- Returns cold refrigerant vapour from an evaporator to a compressor of 26 cm³ at 3,500 rpm.
- Datum: the evaporator's mouth, facing forward; x right, y rearward, z up.
- Compressor mouth: (-200, 120, -62), facing up. Both have brazing sockets for 12.7 mm tube, 8 deep.
- The compressor stands on rubber. Allow its mouth to move by 1 mm at each start.
- The compressor's shell spans x -275 to -75 and y -81 to 91. Its top is 2 above the datum, with edges rounded to 70 mm.
- A sensing bulb, 45 long, is strapped to a level, straight run between 13 and 58 mm from the evaporator.
- 6 mm of foam goes round the line.
- A deck lies 55 above the datum; a fan guard ends at y -202.
- Oil must run on to the compressor.
- R134a, up to 10 bar, down to about -20 °C. Needed: 1,500 a year.

The moving compressor decides the shape. A short link would be stiff, so the line makes a loop: 135 mm forward, 80 left, 255 back, 120 left, then down into the compressor. It is about 620 mm of tube with four bends.

Taken as a cantilever, the 255 mm leg sees 3 × 110,000 × 6.35 × 1 / 255² = 32 MPa for 1 mm of movement. A leg of 120 mm would see about 145 MPa, too much for soft copper.

Soft copper bends easily and brazes at both ends. The tube is 12.7 mm with a 0.75 mm wall. Its 11.2 mm bore carries the full swept volume of 1.5 L/s at 15 m/s. All bends have a 26 mm radius.

The first run is straight for 109 mm, which holds the bulb. The whole loop is level and then falls to the compressor, so no low point traps oil. There is room for foam under the deck, and nearly 12 mm between the foam and the compressor's rounded shoulder.

The part in CadQuery (millimetres):

```python
"""Suction line. The places below are the machine's; the finished tube has its origin at its evaporator end, 8 mm behind the mouth."""

import cadquery as cq

Z = cq.Vector(0, 0, 1)
SUCTION_D = 12.7
TUBE_WALL = 0.75
BRAZE_DEEP = 8
SUCTION_BEND = 26
SUCTION = cq.Vector(-80, 470, 310)
EVAPORATOR = cq.Vector(141, 425, 286)  # middle of its back plate
EVAPORATOR_PORTS = (42, 172)
EVAPORATOR_STUB = 23
PACK_THICK = 52
COLD_X, EVAPORATOR_MOUTH = EVAPORATOR.x - EVAPORATOR_PORTS[0] / 2, EVAPORATOR.y - PACK_THICK - EVAPORATOR_STUB
HIGH_Z = EVAPORATOR.z + EVAPORATOR_PORTS[1] / 2
SUCTION_LOOP_Y = 215
SUCTION_LOOP_X = 40  # the suction line goes round the compressor, and so gives to its rocking

SUCTION_LINE = [
    cq.Vector(COLD_X, EVAPORATOR_MOUTH + BRAZE_DEEP, HIGH_Z),
    cq.Vector(COLD_X, SUCTION_LOOP_Y, HIGH_Z),
    cq.Vector(SUCTION_LOOP_X, SUCTION_LOOP_Y, HIGH_Z),
    cq.Vector(SUCTION_LOOP_X, SUCTION.y, HIGH_Z),
    cq.Vector(SUCTION.x, SUCTION.y, HIGH_Z),
    SUCTION - Z * BRAZE_DEEP,
]


def tube(points, d, bore, radius):
    """A tube along a route, bent to one radius; its first point is the origin."""
    local = [p - points[0] for p in points]
    path = cq.Wire.makePolygon(local).fillet(radius)
    section = cq.Workplane(cq.Plane(origin=local[0], normal=(local[1] - local[0]).normalized()))
    return section.circle(d / 2).circle(bore / 2).sweep(path)


result = tube(SUCTION_LINE, SUCTION_D, SUCTION_D - 2 * TUBE_WALL, SUCTION_BEND)
```
